In the conveyor deck of a pallet carrier, each chain runs along a plastic runner between two upright side plates. This part supports the runner. The datum is the runner's underside, at mid-length.

- Side plates: 5 mm steel, 50 mm apart, to be joined firmly by this part. They rise 21 mm above the datum, and reach 97 mm below it at the ends and 259 mm at the middle.
- Runner: 770 mm long and 49 mm wide, held by three M4 x 20 screws at the middle and 300 mm to each side. Their heads seat 9 mm above the datum.
- The chain returns below, and comes as near as 18 mm under the datum.
- End sprockets begin 393 mm from the middle.
- Load: half of a 1,000 kg pallet, at worst all under one board 145 mm wide.
- 240 a year.

The load is no problem here. Half the pallet, 4.9 kN, crosses a gap of only 50 mm; on 145 mm of length a 12 mm plate sees about 9 MPa. The screws are what ask for thickness. Of their 20 mm, 11 mm reach below the runner, and nuts underneath would be hard to reach between the side plates, and could drop into the returning chain. So the plate is 12 mm thick and tapped M4: the screws end inside it, and more than 6 mm remain to the chain.

It is 50 mm wide, to fit between the side plates, and is welded to both, so it also keeps them parallel. Square edges would give no room for the welds: the runner leaves only 0.5 mm on each side, so a bead on top would lift it, and from below a torch can't get to the middle between such deep plates. So both long upper edges have a 4 mm bevel at 45°; the welds lie in these grooves and stay below the top face, and the runner rests on the 42 mm between them. Its 770 mm length supports the runner to its ends and stops 8 mm before the sprockets.

A plain rectangle in mild steel is quick to cut by laser, and the bevels are milled after that. The three holes are too small for the laser in 12 mm plate: they are drilled 3.3 mm afterwards, tapped M4 and masked for painting. The program draws them at the thread's 4 mm.

The part in build123d (millimetres):

```python
"""Runner bed."""

from build123d import *

STRAND_GAP = 50
RUNNER_HALF = 385
RUNNER_SCREW_XS = (-300, 0, 300)
BED_T = 12
BED_BEVEL = 4  # grooves for the welds to the side plates, which stay below the runner
DOWN = (Align.CENTER, Align.CENTER, Align.MAX)
CUT = Mode.SUBTRACT


def holes(places, d, depth):
    """Holes that go down from the places."""
    with Locations(*places):
        Cylinder(d / 2, depth, align=DOWN, mode=CUT)


with BuildPart() as bed:
    Box(2 * RUNNER_HALF, STRAND_GAP, BED_T, align=DOWN)
    chamfer(bed.edges().filter_by(Axis.X).group_by(Axis.Z)[-1], BED_BEVEL)
    holes([(x, 0, 0) for x in RUNNER_SCREW_XS], 4, BED_T)

result = bed.part
```
